A dresser's slides need its uprights held at a fixed spacing. This rail does that at the top front, and also holds down the top panel.

Measure from the middle of the top panel's front edge, on its underside: x right, y back.

- Side panels: inner faces at x = ±754.5, with 8 mm dowel holes at y = 34 and 66, 7.5 mm down.
- Two 15 mm partitions at x = ±312, each notched from y = 20 to 80. The notch floor is 12 mm down.
- Top panel: 15 mm thick, with blind screw pilots 2.8 × 11 mm at x = ±256 and ±672, y = 50.
- Drawer fronts reach back to y = 18. A tray slides past below, its top 23 mm down.
- The slides have only 0.3 mm of spare space a side.
- The rail is seen through a 10 mm gap above the fronts and should read as shadow.

Quantity: 5,000 a year.

Spacing is the main job, so the rail locates the partitions itself. Two housings, 15.4 mm wide and 3 mm deep, drop over them at x = ±312. With 15 mm board, the 12 mm left above each housing fills the height of the notch, and the rail's top lies against the panel. Its underside clears the tray by 8 mm.

It is MDF, sawn to 1,509 × 60 mm, housed and drilled on the router, and coated dark so that the gap stays dark. The 60 mm width fills the notches from front to back and leaves 2 mm behind the drawer fronts.

Each end has two dowel holes, 8 × 22 mm and 32 mm apart, bored in a jig. Two dowels stop the rail from twisting. Four countersunk holes on the centreline take screws up into the top panel, with their heads clear of the tray.

CAD program (OpenSCAD, mm):

```openscad
// Top rail, drawn upside down: z = 0 is its underside, 15 mm below the top panel, and its body runs to z = -15.
//
// The origin is the middle of that face, at x = 0, y = 50 in the brief.

$fn = 96;
eps = 0.01;

BOARD = 15;
PLAY = 0.4;
DOWEL_EDGE = [8, 22];  // diameter, depth
SINK = [4.5, 8];  // hole diameter, head diameter
WIDTH = 1543;
OVERHANG = 2;
INSIDE_X = WIDTH / 2 - OVERHANG - BOARD;
NARROW = 430;
WIDE = 635;
COLUMN_GAP = 4.5;
COLUMN_X = (WIDE + NARROW) / 2 + COLUMN_GAP;
PARTITION_X = 2 * COLUMN_X - INSIDE_X - BOARD / 2;  // centres the outer openings on their fronts
TOP_FIXINGS = [-672, -256, 256, 672];
RAIL_W = 60;
RAIL_DOWELS = [-16, 16];
RAIL_HOUSING = 3;

module make_rail() {
    difference() {
        translate([-INSIDE_X, -RAIL_W / 2, -BOARD])
            cube([2 * INSIDE_X, RAIL_W, BOARD]);
        for (end = [0, 1], y = RAIL_DOWELS)
            mirror([end, 0, 0])
                translate([INSIDE_X - DOWEL_EDGE[1], y, -BOARD / 2])
                    rotate([0, 90, 0])
                        cylinder(h = DOWEL_EDGE[1] + eps, d = DOWEL_EDGE[0]);
    }
}

// Its housings space the partitions.
module make_tie_rail() {
    difference() {
        make_rail();
        for (x = [-PARTITION_X, PARTITION_X])
            translate([x - (BOARD + PLAY) / 2, -RAIL_W / 2 - eps, -RAIL_HOUSING])
                cube([BOARD + PLAY, RAIL_W + 2 * eps, RAIL_HOUSING + eps]);
    }
}

// Through hole with a 90 degree countersink at z = 0.
module countersunk_hole() {
    r = SINK[0] / 2;
    head_r = SINK[1] / 2;
    rotate_extrude()
        polygon([
            [0, -BOARD - eps],
            [r, -BOARD - eps],
            [r, r - head_r],
            [head_r + eps, eps],
            [0, eps]
        ]);
}

module rail() {
    difference() {
        make_tie_rail();
        for (x = TOP_FIXINGS)
            translate([x, 0, 0])
                countersunk_hole();
    }
}

rail();
```
